Above the inset door of a purge cabinet, a part must fill the space up to the deck and give the door's top edge a stop with a seal. Relative to the deck's underside, the door's face and the centre line, the door is 434 mm wide, its top edge lies 37 down and its 1.5 mm flange ends 20 back, where it squeezes a 6 × 3 mm foam strip of 10 kPa, centred 38.5 down, to 2.2 mm with about 6 N. Screws of size M5 come down through the deck at ±150, 15 back; the side walls show front edges at ±218, their top flanges reach in to ±201 under the deck, and the lock side's door stop ends at 198, so the part has to fit between them, indoors, in a quantity of 40 a year.

Cover strip and door stop can be one folded sheet. It is 1.5 mm DC01 steel, laser-cut, bent three times and powder-coated. The seal's push is only 10 kPa × 1.5 × 394 mm = 6 N, so the sheet needs no further stiffening.

- **Top flange**, 25 mm deep: lies under the deck and holds press nuts for the two screws.
- **Front face**, 34 mm high: ends 3 mm above the door, so the door swings free.
- **Shelf and lip**: the shelf runs back to put the lip's face at 20 + 2.2 = 22.2 mm. The lip drops 13 mm, which gives the foam strip its full width and overlaps the door's top by 10.

The front face is 434 mm wide, in line with the door and 1 mm from each wall's edge. Its top 3.5 mm is narrower, because the walls' 1.5 mm top flanges come forward to the same plane; the wide ends pass under them and leave a 2 mm slit. That top strip and everything behind the face are only 394 wide. That clears the walls' top flanges by 4 mm and the door stop by 1.

CAD program (OpenSCAD, mm):

```openscad
// Lintel. The dark strip over the door, with the rebate that the door shuts on; the origin is on its top front edge.

$fn = 96;
eps = 0.01;

SHEET = 1.5;
FLANGE = 25;
BODY_TOP = 744;
LINTEL_LOW = 710;
LINTEL_HOLES = [[-150, 15], [150, 15]];
REBATE_X = 197;
REBATE_LOW = 697;
DOOR_X = 217;
DOOR_T = 20;
DOOR_SEAL = [6, 3];
DOOR_SQUEEZE = 0.8;
STRIKE_Y = DOOR_T + DOOR_SEAL[1] - DOOR_SQUEEZE;
CLINCH_HOLE = 6.4;

low = LINTEL_LOW - BODY_TOP;
relief = 2 * SHEET + 0.5;
back = STRIKE_Y;

module block(xs, ys, zs) {
    translate([min(xs), min(ys), min(zs)])
        cube([abs(xs[1] - xs[0]), abs(ys[1] - ys[0]), abs(zs[1] - zs[0])]);
}

// Hole down from the top face
module drill(d, depth, starts) {
    for (start = starts)
        translate([start[0], start[1], -depth - eps])
            cylinder(d = d, h = depth + 2 * eps);
}

// Arc of radius r in a square corner p, from direction a to direction b
function bend(p, a, b, r) =
    let (steps = $fn / 4)
    [for (i = [0 : steps])
        p + r * ((b - a) - b * cos(90 * i / steps) + a * sin(90 * i / steps))];

// Sheet that follows a line with square corners in the YZ plane and lies to the left of it,
// from span[0] to span[1] along x; the inside radius is t.
module folded(line, span, t = SHEET) {
    last = len(line) - 1;
    ways = [for (i = [0 : last - 1]) (line[i + 1] - line[i]) / norm(line[i + 1] - line[i])];
    lefts = [for (w = ways) [-w[1], w[0]]];

    near = [
        line[0],
        for (k = [1 : last - 1])
            each bend(line[k], ways[k - 1], ways[k],
                      cross(ways[k - 1], ways[k]) > 0 ? 2 * t : t),
        line[last]
    ];
    far = [
        line[0] + t * lefts[0],
        for (k = [1 : last - 1])
            each bend(line[k] + t * (lefts[k - 1] + lefts[k]), ways[k - 1], ways[k],
                      cross(ways[k - 1], ways[k]) > 0 ? t : 2 * t),
        line[last] + t * lefts[last - 1]
    ];

    translate([span[0], 0, 0])
        rotate([90, 0, 90])
            linear_extrude(height = span[1] - span[0])
                polygon(concat(near, [for (i = [len(far) - 1 : -1 : 0]) far[i]]));
}

module lintel() {
    difference() {
        union() {
            folded([[FLANGE, 0], [0, 0], [0, low], [back, low], [back, REBATE_LOW - BODY_TOP]],
                   [-REBATE_X, REBATE_X]);
            block([-DOOR_X, DOOR_X], [0, SHEET], [low + relief, -relief]);
            for (side = [-1, 1])
                block([side * (REBATE_X + SHEET), side * DOOR_X], [0, SHEET], [low, -relief]);
        }
        drill(CLINCH_HOLE, SHEET, LINTEL_HOLES);
    }
}

lintel();
```
